- Holds the two bearings of a slow turntable spindle (5 rpm) in the deck of a tilting cradle.
- Datum: the deck's top face on the spindle's axis, z up.
- Deck: 10 mm thick, bored 106 mm, with four M6 threads on a 122 mm circle, at 45 degrees to the tilt axis.
- Bearings: two taper roller bearings 32011 (55 x 90 x 23), cup backs toward each other, at z = -15 and -43. Cup shoulder bore 81 mm.
- Seals: 70 x 90 x 7, one outside each bearing.
- Above: a 200 mm gear turns with its underside at z = 17.
- Below: a 75 mm locknut turns with its top at z = -75.
- Beside: a gearbox under the deck starts 75 mm from the axis.
- Load: 130 N m of overturning at the deck; up to 3.3 kN on a cup.
- Greased for life; dusty shop. 300 a year.

Everything that matters here is round and on one axis, so the housing is turned from hollow S235 bar.

Each end has a 90 mm seat, 30 mm deep, which takes a 23 mm bearing and a 7 mm seal in one straight bore. Between the seats an 81 mm bore leaves the shoulders for the cups. The body runs from z = 15 to -73, 2 mm clear of both gear and locknut. Its outside fits the 106 mm deck bore and leaves 8 mm of wall around the cups.

An 8 mm rim, 138 mm across, rests on the deck. M6 cap heads on it end at z = 14, 3 mm under the gear. With two screws on each side of the tilt axis, 130 N m pulls the harder-loaded ones with about 550 N each. The second seat is bored with the finished rim held in soft jaws, to keep the two seats in line.

The part in OpenSCAD (millimetres):

```openscad
// Spindle housing.

$fn = 192;

CLEAR_M6 = 6.6;  // ISO 273 clearance hole
eps = 0.01;

TAPER_OD = 90;
TAPER_W = 23;
CUP_SHOULDER = 81;
SEAL_W = 7;
HOUSING_D = 106;
HOUSING_RIM = 138;
HOUSING_RIM_T = 8;
HOUSING_SCREWS_D = 122;
HOUSING_SCREWS = 4;
HOUSING_TOP = 15;
HOUSING_END = -73;

// Holes on a bolt circle, up through a flange that stands on z = 0.
module bolt_holes(circle_d, count, start, d, thickness) {
    for (i = [0 : count - 1])
        rotate([0, 0, start + i * 360 / count])
            translate([circle_d / 2, 0, -eps])
                cylinder(d = d, h = thickness + 2 * eps);
}

function reversed(points) = [for (i = [len(points) - 1 : -1 : 0]) points[i]];

// (radius, height) corners of the outside, from the top down
HOUSING = [
    [HOUSING_D / 2 - 1, HOUSING_TOP],
    [HOUSING_D / 2, HOUSING_TOP - 1],
    [HOUSING_D / 2, HOUSING_RIM_T],
    [HOUSING_RIM / 2 - 1, HOUSING_RIM_T],
    [HOUSING_RIM / 2, HOUSING_RIM_T - 1],
    [HOUSING_RIM / 2, 0],
    [HOUSING_D / 2 - 0.03, 0],
    [HOUSING_D / 2 - 0.03, HOUSING_END + 1],
    [HOUSING_D / 2 - 1, HOUSING_END]
];

// The seat of a seal and a bearing cup, from its chamfered mouth to the shoulder.
function cup_seat(mouth, inward) =
    let (r = TAPER_OD / 2 - 0.02,  // N7
         floor_z = mouth + inward * (SEAL_W + TAPER_W))
    [[r + 1, mouth], [r, mouth + inward], [r, floor_z], [CUP_SHOULDER / 2, floor_z]];

difference() {
    rotate_extrude()
        polygon(concat(HOUSING, cup_seat(HOUSING_END, 1), reversed(cup_seat(HOUSING_TOP, -1))));
    bolt_holes(HOUSING_SCREWS_D, HOUSING_SCREWS, 45, CLEAR_M6, HOUSING_RIM_T);
}
```
